Join a drone's leg to its skid. The leg is a carbon tube, 8 mm outside and 5 mm inside, that slopes down and outward at 45 degrees. The skid is a level carbon tube, 6 mm in diameter, that runs fore and aft. Where the leg's axis reaches the upright plane through the skid, it is 19 mm above the skid's axis; measure from that point.

The ground is 11 mm below the skid's axis. Rubber feet cover the skid from 63 mm on either side of the middle. In a hard landing each foot pushes up with 9 N, 82 mm from the middle. The leg must come off with one screw, but no screw may cut its thread in carbon. The skid can stay in for good. The joint should also fit the leg turned half round. We use 6,000 a year, on grass and gravel.

Two tubes meet at an angle with an offset, which makes this a moulding, in glass-filled nylon for the knocks. It is parted in the plane of the leg; pins form the skid's bore, and slides the other openings.

The leg enters a socket 14 mm deep with about 1.6 mm of wall. A spigot inside stands in the tube's bore. One cross screw passes through a clear hole in the carbon and forms its thread in the socket's wall and the spigot, so the joint fits either way round.

From there an 11.4 mm neck bends down to the skid. Solid, it would sink in the mould, so a 2.8 mm slot splits it into two walls of about 4 mm.

The skid lies in a sleeve 47 mm long and 9.6 mm across. That shortens the tube's free length to 58 mm, so 9 N gives 0.5 N m there. The sleeve clears the ground by 6 mm. The skid is glued in through two notches, which spares the thin tube a hole at its most loaded place.

The part in FreeCAD (millimetres):

```python
"""T-joint. The origin is its elbow, where the leg's axis reaches the upright plane through the skid.

z runs up the leg, 45 degrees off the upright, and y along the skid.
"""

import math
import FreeCAD as App
import Part
from FreeCAD import Vector

PLAY = 0.1
PILOT_25 = 2.0
LEG_ANGLE = 45
LEG_START = (47.5, -43.5)
LEG_D = 8
LEG_WALL = 1.5
SKID_X = 145
SKID_Z = -160
SKID_D = 6
ELBOW = (SKID_X - LEG_START[0]) / math.sin(math.radians(LEG_ANGLE))  # down the leg
NECK = LEG_START[1] - ELBOW * math.cos(math.radians(LEG_ANGLE)) - SKID_Z
JOINT_D, JOINT_BEND, JOINT_MOUTH, JOINT_SEAT, JOINT_SCREW, JOINT_PAD, JOINT_SLOT = 11.4, 14, 20, 6, 14.5, 6.4, 2.8
JOINT_SLEEVE_D, JOINT_SLEEVE_L = 9.6, 47
JOINT_FLARE = [(12, 5.6, 5.6), (8, 5.1, 6.1), (5, 4.3, 7.9), (3, 3.4, 11.4)]  # height over the skid, half thickness, half length
NECK_FOOT = App.Placement(Vector(), App.Rotation(Vector(0, 1, 0), LEG_ANGLE)) * App.Placement(Vector(0, 0, -NECK), App.Rotation())  # the skid's axis, seen from the T-joint's elbow


def outline(points):
    """A polygon through the points."""
    return Part.Face(Part.makePolygon(points + points[:1]))


def turning(profile):
    """A half section for a revolve about z, from radius and height pairs."""
    return outline([Vector(r, 0, z) for r, z in profile])


def rectangle(x, y, z, length, width):
    """A rectangular wire centred on a point, level with it."""
    a, b = length / 2, width / 2
    corners = [(-a, -b), (a, -b), (a, b), (-a, b), (-a, -b)]
    return Part.makePolygon([Vector(x + i, y + j, z) for i, j in corners])


def joint_hollows():
    """What each side core leaves in the T-joint: leg seat, slot, screw hole, and the two notches through which the skid is glued."""
    skid = NECK_FOOT.Base
    spigot, tip = (LEG_D - PLAY) / 2 - LEG_WALL, JOINT_SCREW + 3  # it stands in the leg's bore and takes the screw's thread
    seat = turning([(0, tip), (spigot - 0.6, tip), (spigot - 0.1, tip - 0.5), (spigot, JOINT_SEAT), ((LEG_D + PLAY) / 2, JOINT_SEAT),
                    ((LEG_D + PLAY) / 2, JOINT_MOUTH - 0.5), (LEG_D / 2 + 0.5, JOINT_MOUTH), (0, JOINT_MOUTH)])
    seat = seat.revolve(Vector(), Vector(0, 0, 1), 360)

    slot = [(20, JOINT_SEAT - 1.8), (-3.8, JOINT_SEAT - 1.8), (-4.2, 0.9), (skid.x, skid.z + 4.6), (skid.x, skid.z - 1.5), (20, skid.z - 1.5)]
    slot = outline([Vector(x, -JOINT_SLOT / 2, z) for x, z in slot]).extrude(Vector(0, JOINT_SLOT, 0))
    slot = slot.cut(Part.makeCylinder(JOINT_SLEEVE_D / 2 + 0.2, 2 * JOINT_SLOT, Vector(skid.x, -JOINT_SLOT, skid.z), Vector(0, 1, 0)))

    hole = Part.makeCylinder(PILOT_25 / 2, 2 * LEG_D, Vector(LEG_D / 2 - 1, 0, JOINT_SCREW), Vector(-1, 0, 0))

    notches = []
    top, rise = skid.z - 1.6, 6.9
    inset = rise * math.tan(math.radians(0.5))
    for side in (1, -1):
        notch = Part.makeBox(14, 5.4, 40, Vector(skid.x - 7, side * 6.2 - 2.7, top - 40))
        relief = Part.makeLoft([  # against sink marks
            rectangle(skid.x + 3.1, side * 4.6, top, 1.4, 2.2),
            rectangle(skid.x + 3.1, side * 4.6, top + rise, 1.4 - 2 * inset, 2.2 - 2 * inset),
        ], True, True)
        notches.append(notch.fuse(relief))
    return [seat, slot, hole, *notches]


def skid_bore():
    skid = NECK_FOOT.Base
    return Part.makeCylinder((SKID_D + PLAY) / 2, 2 * JOINT_SLEEVE_L, Vector(skid.x, -JOINT_SLEEVE_L, skid.z), Vector(0, 1, 0))


def make_t_joint():
    turn = math.radians(LEG_ANGLE / 2)
    reach = JOINT_BEND * math.tan(turn)
    down, half, r = NECK_FOOT.Rotation.multVec(Vector(0, 0, -1)), JOINT_SLEEVE_L / 2, JOINT_SLEEVE_D / 2
    start, end = Vector(0, 0, reach), down * reach
    middle = Vector(JOINT_BEND * (math.cos(turn) - 1), 0, reach - JOINT_BEND * math.sin(turn))
    path = Part.Wire([
        Part.LineSegment(Vector(0, 0, JOINT_MOUTH), start).toShape(),
        Part.Arc(start, middle, end).toShape(),
        Part.LineSegment(end, down * (NECK - JOINT_FLARE[0][0] + 0.5)).toShape(),
    ])
    neck = path.makePipeShell([Part.Wire(Part.makeCircle(JOINT_D / 2, Vector(0, 0, JOINT_MOUTH)))], True, False)

    sections = []
    for height, thick, long in JOINT_FLARE:
        ellipse = Part.Ellipse(Vector(0, long + 0.01, height), Vector(-thick, 0, height), Vector(0, 0, height))
        sections.append(Part.Wire(ellipse.toShape()))
    flare = Part.makeLoft(sections, True, False, False, 8).transformed(NECK_FOOT.toMatrix())

    sleeve = [(0, -half), (r - 0.6, -half), (r - 0.2, 0.4 - half), (r + 0.05, 0), (r - 0.2, half - 0.4), (r - 0.6, half), (0, half)]
    sleeve = outline([Vector(x, y, 0) for x, y in sleeve]).revolve(Vector(), Vector(0, 1, 0), 360)
    sleeve = sleeve.transformed(NECK_FOOT.toMatrix())

    pad = Part.makeCylinder(2.8, JOINT_PAD - JOINT_D / 2 + 1.5, Vector(-JOINT_D / 2 + 1.5, 0, JOINT_SCREW), Vector(-1, 0, 0))

    joint = neck.fuse(flare).fuse(sleeve).fuse(pad).removeSplitter()
    for hollow in [*joint_hollows(), skid_bore()]:
        joint = joint.cut(hollow)
    return joint.removeSplitter()


result = make_t_joint()
Part.show(result)
```
